Please design the cross-member that joins the feet of the left and right posts on a workshop press, one at the front and one at the rear; 3,000 a year.

Take the underside of the sole plates as zero. The soles are 5 mm thick and the posts stand on them. The posts are 80 mm wide, with 540 mm between their inner edges and 700 mm over their outer edges. Your part lies against their outer faces and must not reach below zero, where the feet are.

The pressing force does not come down this far. The part keeps the posts at their spacing while the press is moved and anchored. It also catches the 24 kg table if someone lets it down with its pins out. The table's plates run 1 mm outside the post faces, and at the lowest setting their lower edge is at 115 mm. People reach in here with bare hands, and the floor is often damp.

With no pressing force to carry, a plain strip of S235 flat bar is enough, 50 x 5 mm, sawn to length and welded to the posts.

It is 700 mm long, so it covers the full 80 mm width of both posts and ends flush with their outer edges. Its lower edge is level with the underside of the soles. Of its 50 mm height, 45 mm then lies on each post, and this depth of lap lets the welds resist the frame leaning sideways.

The thickness also makes it a stop. The table's plates start 1 mm outside the posts, so a 5 mm strip reaches 4 mm under them and the table lands on its upper edge. That edge is 65 mm below the table's lowest working position, so it is never in the way.

The edges round both faces, those at the sawn ends included, are broken 0.3 mm for the hands. The strip is powder-coated together with the frame.

CAD program (FreeCAD, mm):

```python
"""Tie, drawn lying flat: its height runs along y, with the underside of the soles at y = -25, and its face at z = 0 lies against the posts."""

import FreeCAD as App
import Part
from FreeCAD import Vector

EDGE_BREAK = 0.3  # on cut edges that a hand meets, where the piece is not tumbled
CLEAR_W = 540
POST_W = 80
FRAME_W = CLEAR_W + 2 * POST_W
STRIP_T, TIE_H = 5, 50


def break_edges(shape):
    """Chamfers the outline and the holes of a flat piece, on both sides."""
    edges = [e for e in shape.Edges if e.BoundBox.ZLength < 0.001]
    return shape.makeChamfer(EDGE_BREAK, edges)


def bar(length, width, thickness):
    """A sawn flat bar along x."""
    return Part.makeBox(length, width, thickness, Vector(-length / 2, -width / 2, 0))


result = break_edges(bar(FRAME_W, TIE_H, STRIP_T))
Part.show(result)
```
